A glass disc, 21 mm across and 4 thick, closes the front of an underwater lamp. Something has to keep it on its seat against knocks and the slight pressure of warm air inside; at depth the water, up to 5 bar, does that by itself.

The lamp's housing is 28 mm across, with an M25 × 1 thread that runs 6.8 mm in from its rim. Below the thread the bore is 24 mm, and it narrows to 23.8 mm at the glass's outer face. The glass's outer face lies 8.5 mm below the rim, and an O-ring round the glass's edge does the sealing. The beam is 19 mm wide at the glass and mustn't be clipped there. Fresh and salt water; 600 a year.

The part is a threaded ring that reaches down to the glass, turned from aluminium bar, tumbled and anodised like any small part for salt water.

It must press on the glass and nowhere else. The nose reaches 8.8 mm below the flange and the glass lies 8.5 mm below the rim, so the flange stops 0.3 mm clear of the housing. If it met the rim first, the glass would be loose.

A 19 mm hole passes the beam and still covers the outer 1 mm of the glass all round. The nose is 23.6 mm across, which clears the thread on its way in and leaves 2.3 mm of wall. The M25 thread sits between nose and flange, with a relief under the flange so that the threading tool can run out. The flange is 28 mm, flush with the housing, and 2.2 mm thick.

A smooth rim 2.2 mm high gives fingers too little grip to draw the ring tight on the glass, or to free it after use in salt water. So the flange's front has two blind holes for a pin spanner, opposite each other on a 23 mm circle. They are 2.2 mm across, so that 2 mm pins still enter after anodising, and 1.5 mm deep. They leave 0.9 mm of wall beside the beam's hole, and their flat floors leave 0.7 mm of flange over the relief.

CAD program (CadQuery, mm):

```python
"""Light bezel. z runs outward along the lamp: the glass's outer face is at z = 15.5 and the housing's rim at z = 24."""

import cadquery as cq

LIGHT_D = 28
LIGHT_L = 24
LIGHT_CAVITY = 19
BEZEL_THREAD = 25
WINDOW_T = 4
WINDOW_Z = 11.5
BEZEL_GAP = 0.3
BEZEL_T = 2.2
SPANNER_HOLE = 2.2  # for 2 mm pins
SPANNER_DEPTH = 1.5
SPANNER_PCD = 23

WINDOW_TOP = WINDOW_Z + WINDOW_T
BEZEL_NOSE = BEZEL_THREAD / 2 - 0.7
BEZEL_RIM = LIGHT_L + BEZEL_GAP
BEZEL = [(BEZEL_NOSE, WINDOW_TOP), (BEZEL_NOSE, WINDOW_TOP + 3.3), (BEZEL_THREAD / 2, WINDOW_TOP + 4), (BEZEL_THREAD / 2, BEZEL_RIM - 1.5), (BEZEL_NOSE, BEZEL_RIM - 1.5),
         (BEZEL_NOSE, BEZEL_RIM), (LIGHT_D / 2, BEZEL_RIM), (LIGHT_D / 2, BEZEL_RIM + BEZEL_T)]

bezel = (
    cq.Workplane("XZ")
    .polyline([(LIGHT_CAVITY / 2, WINDOW_TOP)] + BEZEL + [(LIGHT_CAVITY / 2, BEZEL_RIM + BEZEL_T)])
    .close()
    .revolve(360, (0, 0, 0), (0, 1, 0))
    # Two blind, flat-bottomed holes for a pin spanner
    .faces(">Z")
    .workplane(origin=(0, 0, 0))
    .pushPoints([(-SPANNER_PCD / 2, 0), (SPANNER_PCD / 2, 0)])
    .hole(SPANNER_HOLE, SPANNER_DEPTH)
)

result = bezel
```
